The head of a small robot turns in a fixed ABS ring and must not lift out of it. This piece goes on the lower end of the head's hub and turns with it.

Measured from the pan axis and the hub's lower face:
- The ring's lower face is 0.2 mm above the hub's face and runs from 13.5 to 15.3 mm radius.
- The hub has two 1.7 mm pilot holes, at y ±9.5 mm.
- A motor lead hangs through the hub's middle. Its plug, 9.5 x 4 mm in section, must pass at assembly, and the lead twists 160 degrees each way.
- The piece comes up from below through a 33 mm hole in the floor.

Loads: 20 N upward when someone snatches the robot up by its head, and about 5 N on one side whenever the phone lies back. No grease. 1,000 a year.

A flat washer with a window does the whole job. Its 31 mm diameter covers the ring's lower face completely, which gives 1.8 mm of overlap, and still passes the 33 mm hole with 1 mm all round.

It rubs on the ring whenever the phone lies back, so I choose acetal, which slides dry on ABS. The 0.2 mm of play comes from the hub, not from this piece, so its 2 mm thickness needs no close tolerance.

The window is a slot of 20 x 11 mm. The plug goes through with room to spare, and the round ends give the twisting lead no corner to catch on. It lies across the line of the screws and leaves 2.75 mm of land between its edge and each 2.5 mm screw hole.

Everything draws in one direction, so the mould is a single cavity against a flat face.

The part in CadQuery (millimetres):

```python
"""Pan retainer."""

import cadquery as cq

THIN_WALL = 2
SMALL_CLEAR = 2.5
RETAINER_R = 15.5
RETAINER_SCREWS = [(0, -9.5), (0, 9.5)]


def make_pan_retainer():
    return (
        cq.Workplane("XY")
        .circle(RETAINER_R)
        .slot2D(20, 11)  # way of the tilt lead
        .pushPoints(RETAINER_SCREWS)
        .circle(SMALL_CLEAR / 2)
        .extrude(-THIN_WALL)
    )


result = make_pan_retainer()
```
